At the front end of a small air cylinder, a bush closes the bore, lets the rod through and stops the piston. Distances run forward from the face on which the piston lands.
- Seat in the cylinder block: 16.4 mm bore, flared over its last 0.4 mm; the block ends at 2.9 mm.
- Housing wall in front of it: at 3.8 mm. It takes the thrust, and nothing else may be needed to hold the bush.
- The next cylinder has the same bush, 17.3 mm away between axes.
- Rod: 5 mm, 15 mm travel. It may wander by 0.1 mm to any side.
- Seals: O-ring 5 × 1.5 on the rod, O-ring 14.5 × 1 in the seat.
- 6.9 bar; 139 N of steady thrust, with landing blows up to 840 N.
- Two per unit, 500 units a year.

The 0.9 mm gap between block and housing can hold the bush by itself. I give it a rim 0.8 mm thick, trapped with 0.1 mm of play, and it needs no ring or thread. At 17.2 mm the rim just clears its neighbour.

The spigot is 16.32 mm. Its groove, 1.3 mm wide with a 14.8 mm root, starts 0.8 mm from the piston's face and squeezes the outer O-ring by 20%, well inside the flare. The rod's O-ring sits in the middle of the length, in a groove 2 mm wide and 7.45 mm across, squeezed by 18%.

A 5.2 mm bore gives the rod its 0.1 mm of freedom all round. Phosphor bronze runs safely on the rod if it does touch. Spigot, bore and both grooves are turned in one chucking, so that the two seals are concentric.

The part in FreeCAD (millimetres):

```python
"""Bush. From the face that stops the piston along X."""

import FreeCAD as App
import Part
from FreeCAD import Vector

LEAD = 0.3  # lead-in chamfers
SEAT_D = 16.4
BUSH_D, BUSH_L, BUSH_BORE = SEAT_D - 0.08, 3.8, 5.2
RIM_D = 17.2
RIM_T = 0.8
ROD_GROOVE_D, ROD_GROOVE_W = 7.45, 2  # O-ring 5 x 1.5, squeezed 18%
BUSH_GROOVE_X, BUSH_GROOVE_D, BUSH_GROOVE_W = 0.8, 14.8, 1.3  # O-ring 14.5 x 1, squeezed 20%
FORWARD = Vector(1, 0, 0)


def hole(part, at, way, d, depth, lead=0.0):
    """A hole in the part, with a chamfer of lead at its mouth."""
    part = part.cut(Part.makeCylinder(d / 2, depth, at, way))
    if lead:
        part = part.cut(Part.makeCone(d / 2 + lead, d / 2, lead, at, way))
    return part


def groove(part, x, width, root_d):
    """A seal's groove round the part."""
    at = Vector(x, 0, 0)
    ring = Part.makeCylinder(root_d, width, at, FORWARD)
    ring = ring.cut(Part.makeCylinder(root_d / 2, width, at, FORWARD))
    return part.cut(ring)


# Closes the cylinder, with a seal outside and one inside
bush = Part.makeCylinder(BUSH_D / 2, BUSH_L, Vector(0, 0, 0), FORWARD)
bush = bush.makeChamfer(LEAD, [e for e in bush.Edges if abs(e.CenterOfMass.x) < 1e-4])
rim = Part.makeCylinder(RIM_D / 2, RIM_T, Vector(BUSH_L - RIM_T, 0, 0), FORWARD)
bush = bush.fuse(rim).removeSplitter()
bush = groove(bush, BUSH_GROOVE_X, BUSH_GROOVE_W, BUSH_GROOVE_D)
bush = hole(bush, Vector(0, 0, 0), FORWARD, BUSH_BORE, BUSH_L, LEAD)
bush = hole(bush, Vector((BUSH_L - ROD_GROOVE_W) / 2, 0, 0), FORWARD, ROD_GROOVE_D, ROD_GROOVE_W)

result = bush
Part.show(result)
```
